This is the middle body of a small servo motor: it holds the stator, takes its 12 Nm peak reaction and passes its heat to the air, running at up to 110 °C. Measured from its front face, the steel stator pack (74.13 mm across, 80 mm long) starts at 32 mm and goes in from the rear; a front flange with a 72.96 mm spigot and a rear shield with a 73.96 mm spigot, each 6 mm long with an O-ring, close the ends at 0 and 138 mm, held by M4 screws at (±35.5, ±25.2) in front, reaching 12.2 mm in, and (±33.5, ±26) behind, reaching 10 mm in. Four M6 mounting screws at (±35.36, ±35.36) have 10 mm heads that lie beside this body, from 0 to 6 mm back, and must be reachable, everything stays inside a 90 mm square, and we need 12,000 a year.

The section is the same all along, so I extrude it in 6063-T6, which also conducts heat well, and saw it to 138 mm. The outline is an 80 mm square with a flute in each corner. The flute floor lies 44.5 mm from the axis and its sides 30 mm, which clears an M6 head by 0.36 mm at the sides.

The bore is 74 mm, so the stator is held by 0.13 mm of shrink. Heated to 180 °C the bore grows 0.28 mm and the pack drops in. Aluminium loses 0.85 um of grip a kelvin, so 0.05 mm remains at 110 °C. At 20 °C the hoop stress averages 70,000 x 0.13 / 74 = 123 MPa in a wall 3 mm thick at the flats.

Ahead of 32 mm the bore narrows to 73 mm, which makes the stator's stop. Both mouths open by 1 mm over a 1.2 mm ramp, so the O-rings slide in uncut. The M4 holes are 17 mm deep and stay outside the bore.

CAD program (build123d, mm):

```python
"""Housing."""

from build123d import *

FLANGE_T = 8
BODY_W = 80
HOUSING_L = 138
FLUTE_AT, FLUTE_CORE_D, FLUTE_EDGE_R, FLUTE_ROOT_R = 30, 89, 3.5, 1.5
SMALL_SEAT_D = 73
LARGE_SEAT_D = 74
SEAL_RAMP_L, SEAL_RAMP_H = 1.2, 0.5
FLANGE_SCREW_XY = (35.5, 25.2)
SHIELD_SCREW_XY = (33.5, 26)
BODY_THREAD_L = 14
STACK_AT = 40


def corners(x, y):
    return [(x, y), (-x, y), (-x, -y), (x, -y)]


def half_section(*points):
    """The section of a round feature from (diameter, z) pairs, to be revolved about z."""
    with BuildSketch(Plane.XZ) as section:
        with BuildLine():
            Polyline([(d / 2, z) for d, z in points], close=True)
        make_face()
    return section.sketch


def circles(places, d, z):
    with BuildSketch(Plane.XY.offset(z)) as pattern:
        with Locations(*places):
            Circle(d / 2)
    return pattern.sketch


def housing_outline():
    """A square with a flute in each corner, for the mounting screws and their key."""
    with BuildSketch() as outline:
        RectangleRounded(BODY_W, 2 * FLUTE_AT, FLUTE_EDGE_R)
        RectangleRounded(2 * FLUTE_AT, BODY_W, FLUTE_EDGE_R)
        with BuildSketch(mode=Mode.PRIVATE) as core:
            Circle(FLUTE_CORE_D / 2)
            Rectangle(BODY_W - 10, BODY_W - 10, mode=Mode.INTERSECT)
        add(core.sketch)
        fillet([v for v in outline.vertices() if abs(Vector(v).length - FLUTE_CORE_D / 2) < 0.01], FLUTE_ROOT_R)
    return outline.sketch


STATOR_SHOULDER = STACK_AT - FLANGE_T

with BuildPart() as housing:
    extrude(housing_outline(), HOUSING_L)
    # heated to 180 C it takes the stator from the rear, against a shoulder
    revolve(half_section((0, 0), (SMALL_SEAT_D + 2 * SEAL_RAMP_H, 0), (SMALL_SEAT_D, SEAL_RAMP_L), (SMALL_SEAT_D, STATOR_SHOULDER),
                         (LARGE_SEAT_D, STATOR_SHOULDER), (LARGE_SEAT_D, HOUSING_L - SEAL_RAMP_L), (LARGE_SEAT_D + 2 * SEAL_RAMP_H, HOUSING_L),
                         (0, HOUSING_L)), Axis.Z, mode=Mode.SUBTRACT)
    extrude(circles(corners(*FLANGE_SCREW_XY), 4, 0), BODY_THREAD_L + 3, mode=Mode.SUBTRACT)
    extrude(circles(corners(*SHIELD_SCREW_XY), 4, HOUSING_L), -BODY_THREAD_L - 3, mode=Mode.SUBTRACT)

result = housing.part
```
